A small fisheye camera looks out through a 20 mm hole in a plastic cover. Its 19 mm barrel must stay centred there without touching, so it hangs from the steel deck above and not from the cover.

Measure from the front of the camera's barrel, on its axis. The deck's underside is 16 mm above the axis. It is 4 mm thick and has two 3.4 mm holes, 47 mm behind the datum and 16 mm apart across the view. The camera's back is 24 mm behind the datum and measures 26 mm across by 20 mm high. It has a centring boss 7.8 mm across and 2 mm long, through which the lead leaves, and two M3 threads 19 mm apart, level with the axis.

The camera weighs 16 g. Once it is in place, a screwdriver reaches the deck's screws only from above. Three cameras per robot make 4,500 brackets a year.

An angle does the job: one leg behind the camera, one foot under the deck. Mild steel, 2 mm thick, is laser cut, bent once with a 2 mm inside radius and zinc plated.

The leg has an 8 mm hole for the centring boss, which sets the camera on the leg with 0.1 mm of play on each side. The two screws beside it, in 3.4 mm holes, only clamp. The sheet is as thick as the boss is long, so the boss ends flush and the lead comes straight out.

The foot runs backward, away from the cover, to the deck's holes. Since screws can be turned only from above, the foot has 4.2 mm holes for pressed-in M3 nuts. They sit 21 mm behind the leg, clear of the bend. The deck's holes leave 0.2 mm round each M3 screw. With the screws only 16 mm apart, that lets the front of the barrel, 47 mm ahead, swing up to 1.2 mm sideways (0.2 / 8 x 47), and the gap in the cover is only 0.5 mm. So the barrel is centred in the cover's hole by hand, and held there while the two screws are tightened.

The bracket is 30 mm wide, 2 mm more than the camera on each side.

CAD program (FreeCAD, mm):

```python
"""Camera bracket."""

import math
import FreeCAD as App
import Part
from FreeCAD import Vector

WALL = 3
CLEAR = {2.2: 2.6, 2.5: 2.9, 3: 3.4, 3.5: 3.9, 4: 4.5, 5: 5.5, 6: 6.6}  # clearance holes
BAND_TOP = 297
EYE_Z = 274
EYE_LONG, EYE_BODY, EYE_PILOT, EYE_HOLES, EYE_FEET = 24, (20, 26, 8), 8, 19, (47, 16)  # each camera is piloted and screwed on a bracket under the deck, whose screws lie so far in and apart
PLATE_T = 4
DECK_TOP = BAND_TOP - WALL
DECK_Z = DECK_TOP - PLATE_T
SHEET_T = 2  # thickness of the bracket's sheet
CLINCH = {3: (4.2, 6.3, 1.5), 4: (5.4, 7.9, 2)}  # self-clinching nuts: hole, body, height


def bent(path, t, start, end):
    """Sheet of thickness t along a middle line (x, z) that runs out along x and bends down; the bend has an inside radius of t."""
    (x0, _), (x1, z1), (_, z2) = path
    cx, cz = x1 - 1.5 * t, z1 - 1.5 * t  # centre of the bend

    def point(x, z):
        return Vector(x, start, z)

    def bend(r):
        s = r * math.sqrt(0.5)
        return Part.Arc(point(cx, cz + r), point(cx + s, cz + s), point(cx + r, cz)).toShape()

    inner, outer = t, 2 * t
    edges = [
        Part.makeLine(point(x0, cz + outer), point(cx, cz + outer)),
        bend(outer),
        Part.makeLine(point(cx + outer, cz), point(cx + outer, z2)),
        Part.makeLine(point(cx + outer, z2), point(cx + inner, z2)),
        Part.makeLine(point(cx + inner, z2), point(cx + inner, cz)),
        bend(inner),
        Part.makeLine(point(cx, cz + inner), point(x0, cz + inner)),
        Part.makeLine(point(x0, cz + inner), point(x0, cz + outer)),
    ]
    return Part.Face(Part.Wire(edges)).extrude(Vector(0, end - start, 0))


EYE_RISE = DECK_Z - EYE_Z  # about a camera, x points up and z along its view
EYE_SCREWS, EYE_FOOT_SCREWS = [(0, s * EYE_HOLES / 2) for s in (-1, 1)], [(s * EYE_FEET[1] / 2, -EYE_FEET[0]) for s in (-1, 1)]
EYE_PATH = [(-EYE_BODY[0] / 2, -EYE_LONG - SHEET_T / 2), (EYE_RISE - SHEET_T / 2, -EYE_LONG - SHEET_T / 2), (EYE_RISE - SHEET_T / 2, -EYE_FEET[0] - 7)]


def make_camera_bracket():
    half, depth = EYE_BODY[1] / 2 + 2, SHEET_T + 2
    bracket = bent(EYE_PATH, SHEET_T, -half, half)
    low = -EYE_LONG - SHEET_T - 1
    holes = [Part.makeCylinder(EYE_PILOT / 2, depth, Vector(0, 0, low))]
    holes += [Part.makeCylinder(CLEAR[3] / 2, depth, Vector(x, y, low)) for x, y in EYE_SCREWS]
    holes += [Part.makeCylinder(CLINCH[3][0] / 2, depth, Vector(EYE_RISE - SHEET_T - 1, y, z), Vector(1, 0, 0)) for y, z in EYE_FOOT_SCREWS]
    return bracket.cut(holes)


result = make_camera_bracket()
Part.show(result)
```
